The user of a hand drill cranks it by this handle, which turns on a fixed steel pin so that it does not rub the palm. Datum: the handle's lower end, 0.1 mm above the crank arm.

- Pin: 6.9 mm in diameter up to 66.9, with a drill-point taper to a 2 mm stub.
- Foot of the pin: it flares from 6.9 mm at 7.4 to a 10.5 mm flange at 1.4.
- The stub is peened over the handle's far end to a 3.1 mm head with a 90° underside, and is cut to suit a length of 73.5.
- Load: 100 N from the hand.
- It needs a way in for oil.
- Damp sheds, bare or gloved hands, and the look of an old hand tool.

Wood can swell in a damp shed and bind on the pin, so the handle is brass C360, turned from bar, drilled and polished.

The palm sits on a belly 14.6 mm thick, 59 mm up. Below it the shape narrows to a 9 mm neck, then opens to a 15 mm collar at the arm. The 7 mm bore leaves about 1 mm of wall at the neck, which is enough because the pin inside carries the bending.

The bore is 67.5 mm deep, just under ten diameters, and clears the end of the pin's full thickness. Its mouth opens to 11.8 mm in a cone 7.5 mm long, to pass over the flare and flange. At the tip a 2.2 mm hole lets the stub through, and a 3.3 mm countersink lets its head turn freely. A 2 mm oil hole enters near the top of the bore, 66.5 mm up. Two fine rings are cut just below the belly.

CAD program (OpenSCAD, mm):

```openscad
/* Grip. */

$fn = 96;
eps = 0.01;
STEPS = 24;  // points along an arc, and between two points of a spline

OIL_D = 2;
POINT = tan(31);
GRIP_L = 73.5;
GRIP_COLLAR_D = 15;
GRIP_COLLAR_L = 1.5;
GRIP_TIP_D = 4;
GRIP_COVE = [[GRIP_COLLAR_D / 2, GRIP_COLLAR_L], [5.4, 4.5], [4.5, 9.5]];  // radius, height
GRIP_BODY = [GRIP_COVE[2], [4.5, 17], [4.8, 28], [6.6, 49], [7.3, 59], [5.4, 67], [GRIP_TIP_D / 2, 72.5]];
GRIP_RINGS = [51, 52.5];
RING_W = 0.5;
RING_DEPTH = 0.3;
GRIP_OIL_Z = 66.5;
GRIP_BORE_D = 7;
GRIP_BORE_L = 67.5;
GRIP_FLOAT = 0.1;
FLARE_L = 7.5;  // the pin flares to its flange, inside a cone in the grip
FLARE_MOUTH_D = 11.8;
STUB_HEAD_D = 3.1;
TIP_HOLE_D = 2.2;
TIP_SINK_D = STUB_HEAD_D + 2 * GRIP_FLOAT;

// The centre of the circle through three points.
function arc_centre(a, b, c) =
    let (u = b - a, v = c - a)
    a + [v.y * (u * u) - u.y * (v * v), u.x * (v * v) - v.x * (u * u)] / (2 * cross(u, v));

// A hollow arc from p[0] through p[1] to p[2], its centre on the +x side.
function cove(p) =
    let (
        c = arc_centre(p[0], p[1], p[2]),
        r = norm(p[0] - c),
        from = atan2(c.y - p[0].y, c.x - p[0].x),
        to = atan2(c.y - p[2].y, c.x - p[2].x)
    )
    [for (k = [0:STEPS]) let (a = from + (to - from) * k / STEPS) c - r * [cos(a), sin(a)]];

// Length along the chords up to point i.
function chord(p, i) = i == 0 ? 0 : chord(p, i - 1) + norm(p[i] - p[i - 1]);

// Divided difference of points i to j.
function divided(p, t, i, j) =
    i == j ? p[i] : (divided(p, t, i + 1, j) - divided(p, t, i, j - 1)) / (t[j] - t[i]);

// End slopes, each from the cubic through the four nearest points.
function first_slope(p, t) =
    divided(p, t, 0, 1)
    + (t[0] - t[1]) * (divided(p, t, 0, 2) + (t[0] - t[2]) * divided(p, t, 0, 3));
function last_slope(p, t) =
    let (n = len(p) - 1)
    divided(p, t, n - 1, n)
    + (t[n] - t[n - 1]) * (divided(p, t, n - 2, n) + (t[n] - t[n - 2]) * divided(p, t, n - 3, n));

// Inner slopes that make the curvature continuous, by relaxation.
function relax(p, t, m, rounds = 50) =
    rounds == 0 ? m : relax(p, t, [
        for (i = [0:len(p) - 1])
            i == 0 || i == len(p) - 1 ? m[i] :
            let (g = t[i] - t[i - 1], h = t[i + 1] - t[i])
            (3 * (h / g * (p[i] - p[i - 1]) + g / h * (p[i + 1] - p[i]))
                - h * m[i - 1] - g * m[i + 1]) / (2 * (g + h))
    ], rounds - 1);

// A cubic spline through the points p, without its first point.
function spline(p) =
    let (
        n = len(p) - 1,
        t = [for (i = [0:n]) chord(p, i)],
        m = relax(p, t, [
            for (i = [0:n]) i == 0 ? first_slope(p, t) : i == n ? last_slope(p, t) : [0, 0]
        ])
    )
    [
        for (i = [0:n - 1], k = [1:STEPS])
            let (s = k / STEPS, q = 1 - s, h = t[i + 1] - t[i])
            p[i] * (1 + 2 * s) * q * q + p[i + 1] * s * s * (3 - 2 * s)
                + h * s * q * (m[i] * q - m[i + 1] * s)
    ];

body = spline(GRIP_BODY);

// A blind hole with its drill point, from z = 0 upward.
module drilled(d, depth) {
    rotate_extrude()
        polygon([[0, 0], [d / 2, 0], [d / 2, depth], [0, depth + d / 2 * POINT]]);
}

// The grip's outside.
module grip_blank() {
    rotate_extrude()
        polygon(concat(
            [[0, 0], [GRIP_COLLAR_D / 2, 0]],
            cove(GRIP_COVE),
            body,
            [[GRIP_TIP_D / 2, GRIP_L], [0, GRIP_L]]
        ));
}

// The bottom of the cut ring at z.
function ring_radius(z) = lookup(z, [for (p = body) [p.y, p.x]]) - RING_DEPTH;

module rings() {
    rotate_extrude()
        for (z = GRIP_RINGS)
            translate([ring_radius(z), z - RING_W / 2])
                square([2, RING_W]);
}

module flare() {
    rotate_extrude()
        polygon([
            [0, -eps], [FLARE_MOUTH_D / 2, -eps], [FLARE_MOUTH_D / 2, 0],
            [GRIP_BORE_D / 2, FLARE_L], [0, FLARE_L]
        ]);
}

module oil_hole() {
    translate([0, 0, GRIP_OIL_Z])
        rotate([0, 90, 0])
            cylinder(d = OIL_D, h = GRIP_COLLAR_D);
}

// The countersunk hole in the tip, down into the bore.
module tip_hole() {
    translate([0, 0, GRIP_BORE_L])
        cylinder(d = TIP_HOLE_D, h = GRIP_L - GRIP_BORE_L + eps);
    translate([0, 0, GRIP_L - TIP_SINK_D / 2])
        cylinder(r1 = 0, r2 = TIP_SINK_D / 2 + eps, h = TIP_SINK_D / 2 + eps);
}

module grip() {
    difference() {
        grip_blank();
        rings();
        drilled(GRIP_BORE_D, GRIP_BORE_L);
        flare();
        tip_hole();
        oil_hole();
    }
}

grip();
```
